- Closes the clean-water tank of a floor robot; opened by wet or gloved hands at every fill.
- Datum: the neck's flat top. The neck is 130 mm across, with a 5 mm wall; its edge is rounded by 6 mm, which leaves a flat 118 mm across.
- Mouth: 102 mm, with two opposite notches, each 32 mm wide and reaching 55 mm from the axis.
- A bought foam ring, 122 x 108 x 4 mm, seals on the neck's top.
- It should shut in a short turn of about 25 degrees, with a definite end.
- Up to 0.5 l/min is pumped out while it is shut; the tank must not be sucked in.
- Water slops against it on ramps.
- A lid leaves 50 mm above the neck.
- 1,500 a year; dropped now and then.

The notches invite a bayonet. Two lugs, 26 mm long, drop through them and run under the rim on a 2 mm ramp up to a stop. They reach 3.5 mm beyond the mouth's edge.

Polypropylene is tough, takes water and cleaner, and is moulded with two slides for the lugs. The roof is 2.5 mm thick and sits 2.8 mm above the neck, which squeezes the 4 mm foam by 1.2. The foam is stretched over a 109 mm seat, so it comes off with the cap. A 101 mm skirt centres the cap in the mouth.

For gloved hands there is a hollow bar, 88 x 22 mm and 22 high; the cap ends 27 mm above the neck, well under the lid.

A 2 mm vent beside the bar lets air in. At 0.5 l/min it flows at about 2.7 m/s, which costs only some pascals.

The part in CadQuery (millimetres):

```python
"""Fill cap."""

import cadquery as cq


def about(size, middle=0):
    return middle - size / 2, middle + size / 2


TANK_WALL = 5
NECK_D = 130
MOUTH_D = 102
CAP_WALL, CAP_GRIP, CAP_LUG, CAP_ROOF, VENT_Y, VENT_D = 2.5, (88, 22, 22), 26, 2.8, 30, 2
CAP_SEAT_D = 109
CAP_SEAT_Z = 1.2


def cap_bar(inset):
    length, width, height = CAP_GRIP
    top = CAP_ROOF + CAP_WALL - inset
    foot, head = (
        cq.Sketch().rect(length - 2 * less, width - 2 * less).vertices().fillet(8 - less)
        for less in (inset, inset + 1)
    )
    return (
        cq.Workplane("XY", origin=(0, 0, top))
        .placeSketch(foot, head.moved(cq.Location((0, 0, height))))
        .loft(ruled=True)
        .faces(">Z")
        .edges()
        .fillet(4 - inset)
    )


def make_recovery_cap():
    """Its two lugs drop through the mouth's notches, and ramp under its rim up to their stops; that presses a foam ring on the neck's top, at z = 0."""
    rim, seat, plug, top, under = NECK_D / 2, CAP_SEAT_D / 2, MOUTH_D / 2 - 0.5, CAP_ROOF + CAP_WALL, -TANK_WALL
    (lead, stop), low = about(CAP_LUG), under - 3.5
    ring = cq.Workplane("XY", origin=(0, 0, low)).circle(seat).circle(plug - 0.5).extrude(-low)
    lug = (
        cq.Workplane("YZ")
        .polyline([(lead, low), (stop, low), (stop, -1), (stop - 3, -1), (stop - 3, under), (0, under), (lead, under - 2)])
        .close()
        .extrude(rim)
        .intersect(ring)
    )
    cap = (
        cq.Workplane("XZ")
        .polyline([(0, top), (rim - 0.1, top), (rim, CAP_ROOF), (seat, CAP_ROOF), (seat, CAP_SEAT_Z), (plug, CAP_SEAT_Z), (plug - 0.2, low), (plug - 2.2, low),
                   (plug - 2.4, CAP_ROOF), (0, CAP_ROOF)])
        .close()
        .revolve(360, (0, 0), (0, 1))
        .faces(">Z")
        .edges()
        .fillet(1)
    )
    return (
        cap.union(cap_bar(0))
        .cut(cap_bar(CAP_WALL))
        .union(lug)
        .union(lug.rotate((0, 0, 0), (0, 0, 1), 180))
    )


vent = cq.Workplane("XY", origin=(0, VENT_Y, CAP_ROOF)).circle(VENT_D / 2).extrude(CAP_WALL)

result = make_recovery_cap().cut(vent)
```
